- First gear of a micro servo's train: it takes the drive off the motor's shaft.
- Shaft: 0.8 mm, with a straight knurl of 0.85 mm over the crests and 0.75 over the roots, from 0.6 to 2.7 mm above the motor's front face (the datum).
- A bearing boss, 4 mm across, stands 0.55 mm above that face and must not be touched.
- Mate: a 48-tooth wheel, module 0.2, pressure angle 22.5°, profile shift -0.35, made 0.02 mm smaller in radius for swelling and 0.02 mm thinner in each tooth for the pinion's growth on the knurl, on an axis 5.6 mm away. With its end play it lies between 1.2 and 2.15 mm. The ratio must be 6:1.
- Torque 0.85 mN m in stall, both ways; up to 24,000 rpm.
- Greased, in indoor air.
- 500,000 a year.

Six to one against 48 teeth means 8 teeth, and at module 0.2 the pinion is only 2.1 mm across its teeth. The tooth load is small: 0.85 / 0.8 = 1.1 N. The thin ring round the bore is the real problem.

The roots lie on 1.2 mm and the bore is 0.75 mm, so 0.22 mm remains. PA6 fills such a ring better than acetal, and injection moulding makes teeth and bore in the same half of the tool, so they run true. A profile shift of +0.35 matches the wheel and thickens the roots of so few teeth.

The bore equals the knurl's root diameter. The crests bite in 0.05 mm all round and carry the torque without glue. A small chamfer leads the bore on.

A plain hub, 2.2 mm across and 0.4 mm high, takes the gate, so no scar falls on a tooth. The piece is 1.9 mm long and its teeth cover the wheel at both ends of its play.

CAD program (OpenSCAD, mm):

```openscad
// Motor pinion. The hub's underside is at z = 0, and stands 0.65 mm above the motor's front face.

$fn = 96;

lead_in = 0.15;
stage_1 = [0.2, 8, 48, 0.35, 1.35];
pressure_angle = 22.5;  // degrees
backlash = 0.03;        // mm
root_round = 0.4;       // modules
pinion_addendum = 0.9;
motor_pinion_l = 1.9;
motor_pinion_bore_d = 0.75;
motor_hub_d = 2.2;
motor_hub_l = 0.4;
eps = 0.01;

function polar(r, angle) = [r * cos(angle), r * sin(angle)];

// Involute function, in degrees
function inv(angle) = tan(angle) * 180 / PI - angle;

// Involute spur teeth with fully rounded roots; the first tooth points along +X.
module teeth(m, count, shift, addendum, dedendum) {
    pitch_r = m * count / 2;
    base_r = pitch_r * cos(pressure_angle);
    tip_r = pitch_r + m * (shift + addendum);
    root_r = pitch_r + m * (shift - dedendum);
    start_r = max(base_r, root_r + root_round * m);
    step = 360 / count;

    // Half the tooth's angle at radius r
    function half(r) =
        (90 + (2 * shift * tan(pressure_angle) - backlash / 2 / m) * 180 / PI) / count
        + inv(pressure_angle) - inv(acos(base_r / r));

    flank_steps = 16;
    flank = [for (i = [0 : flank_steps])
        let (r = start_r + (tip_r - start_r) * pow(i / flank_steps, 2))
        [r, half(r)]];

    // The root's arc passes through the ends of both flanks and touches the root circle
    gap_end = polar(start_r, step / 2 - half(start_r));
    depth = gap_end[0] - root_r;
    arc_r = (pow(depth, 2) + pow(gap_end[1], 2)) / (2 * depth);
    arc_x = root_r + arc_r;
    arc_end = atan2(gap_end[1], gap_end[0] - arc_x);
    arc_steps = 32;

    polygon([for (k = [0 : count - 1])
        let (turn = k * step, gap = turn + step / 2)
        each concat(
            [for (p = flank) polar(p[0], turn - p[1])],
            [polar(tip_r, turn)],
            [for (i = [flank_steps : -1 : 0]) polar(flank[i][0], turn + flank[i][1])],
            [for (i = [1 : arc_steps - 1])
                let (a = 360 - arc_end - i * (360 - 2 * arc_end) / arc_steps)
                polar(arc_x, gap) + polar(arc_r, gap + a)]
        )
    ]);
}

// A stage's pinion, with a tooth toward +X.
module pinion_teeth(stage) {
    teeth(stage[0], stage[1], stage[3], pinion_addendum, stage[4]);
}

module pinion() {
    difference() {
        union() {
            cylinder(d = motor_hub_d, h = motor_hub_l);
            translate([0, 0, motor_hub_l - eps])
                linear_extrude(motor_pinion_l - motor_hub_l + eps)
                    pinion_teeth(stage_1);
        }
        // Bore, with a lead-in at the underside
        translate([0, 0, -eps])
            cylinder(d = motor_pinion_bore_d, h = motor_pinion_l + 2 * eps);
        translate([0, 0, -eps])
            cylinder(
                r1 = motor_pinion_bore_d / 2 + lead_in + eps,
                r2 = motor_pinion_bore_d / 2,
                h = lead_in + eps
            );
    }
}

pinion();
```
